The body of a short-stroke linear motor is open for design. Its stator is finished: a steel tube of 76 diameter and 159 long, which is varnished into the housing.

Put the datum at the motor's centre. A steel end plate, 3 thick, closes each end, with its inner face 81.5 from the centre. It has four 5.5 mm holes for M5 at 45 mm radius, on the diagonals. The end plates also carry the motor's feet, so the housing passes up to 500 N of thrust between them.

Clear covers stand 57 mm to either side of the axis. The motor runs in pulses of at most 1.7 kJ, at worst one in 10 s, and cools by still air in a closed cabinet. We build 600 a year.

Everything this body needs runs along its length, so a 6063-T6 extrusion suits it: a wall, cooling ribs and four screw ports in one section. It is sawn and faced to 163 mm, bored to 76.2 for the stator, tapped at both ends and painted black outside.

The wall is about 4 mm. Round it stand 24 ribs, out to 52 mm radius, which leaves at least 5 mm to the covers. The worst duty is 1.7 kJ in 10 s, or 170 W. The ribs stand 10 mm proud and add some 480 mm to an outline of 264, which helps still air to carry the heat away. It is not enough for this duty without end: 0.744 x 0.163 m is 0.12 m2, and at some 10 W/m2K, radiation included, that sheds 1.2 W/K. At 170 W the housing would settle about 140 K above the cabinet's air, or at 180 °C in air of 40 °C, where class F insulation ends at 155 °C.

So the body alone bears the worst duty only in bursts. Housing and stator together store about 2 kJ/K, and each pulse warms them by 0.85 K. The designer of the motor's control is therefore asked to let it pass at most 30 pulses in any hour. Thirty in a row add 26 K, and some 3 K are left from the hour before, which keeps the rise to about 30 K, or the housing at 70 °C in air of 40 °C. The motor works a transfer switch, so at this limit the control may only put off a test, or a return to the normal source while the emergency source is sound. It must never hold the load on a dead source or stop between the two; each pulse that this takes beyond the 30 adds 0.85 K. The housing in the model below is drawn for this limit.

The ports are 11 in diameter, so an M5 thread has 3 mm of metal round it. Threads are 12 deep. Four screws an end share the 500 N, 125 N each.

The model, in build123d:

```python
"""Motor housing. A ribbed extrusion with four screw ports, bored for the yoke."""

from math import cos, radians, sin
from build123d import *

def turned(point, angle, about=(0, 0)):
    """A point given from a pivot, turned about that pivot."""
    c, s = cos(radians(angle)), sin(radians(angle))
    return about[0] + point[0] * c - point[1] * s, about[1] + point[0] * s + point[1] * c


MOTOR_R = 52
MOTOR_RIBS = 24
MOTOR_HALF = 81.5
YOKE_D = 76
HOUSING_BORE = YOKE_D + 0.2
MOTOR_BOLT_R = 45
MOTOR_THREAD = 12


def circles(plane, centres, d=None):
    """Circles of diameter d, or each of the diameter that follows its centre."""
    with BuildSketch(plane) as shape:
        for centre in centres:
            with Locations(centre[:2]):
                Circle((d or centre[2]) / 2)
    return shape.sketch


PITCH = {3: 0.5, 4: 0.7, 5: 0.8, 6: 1, 8: 1.25, 10: 1.5, 16: 2, 20: 2.5}


def tapped(plane, centres, d, deep):
    """The room of blind threads under a plane, with the core hole two pitches deeper."""
    with BuildPart() as holes:
        extrude(circles(plane, centres, d), -deep)
        extrude(circles(plane, centres, d - PITCH[d]), -deep - 2 * PITCH[d])
    return holes.part


MOTOR_BOLTS = [turned((MOTOR_BOLT_R, 0), 45 + 90 * k) for k in range(4)]
bore = HOUSING_BORE

with BuildPart() as housing:
    with BuildSketch():
        Circle(YOKE_D / 2 + 4)
        with PolarLocations(MOTOR_R - 6, MOTOR_RIBS):
            RectangleRounded(12, 4.5, 1)
        add(circles(Plane.XY, MOTOR_BOLTS, 11))
        Circle(bore / 2, mode=Mode.SUBTRACT)
    extrude(amount=MOTOR_HALF, both=True)
    for end in (Plane.XY, Plane.YX):
        add(tapped(end.offset(MOTOR_HALF), MOTOR_BOLTS, 5, MOTOR_THREAD), mode=Mode.SUBTRACT)

result = housing.part
```
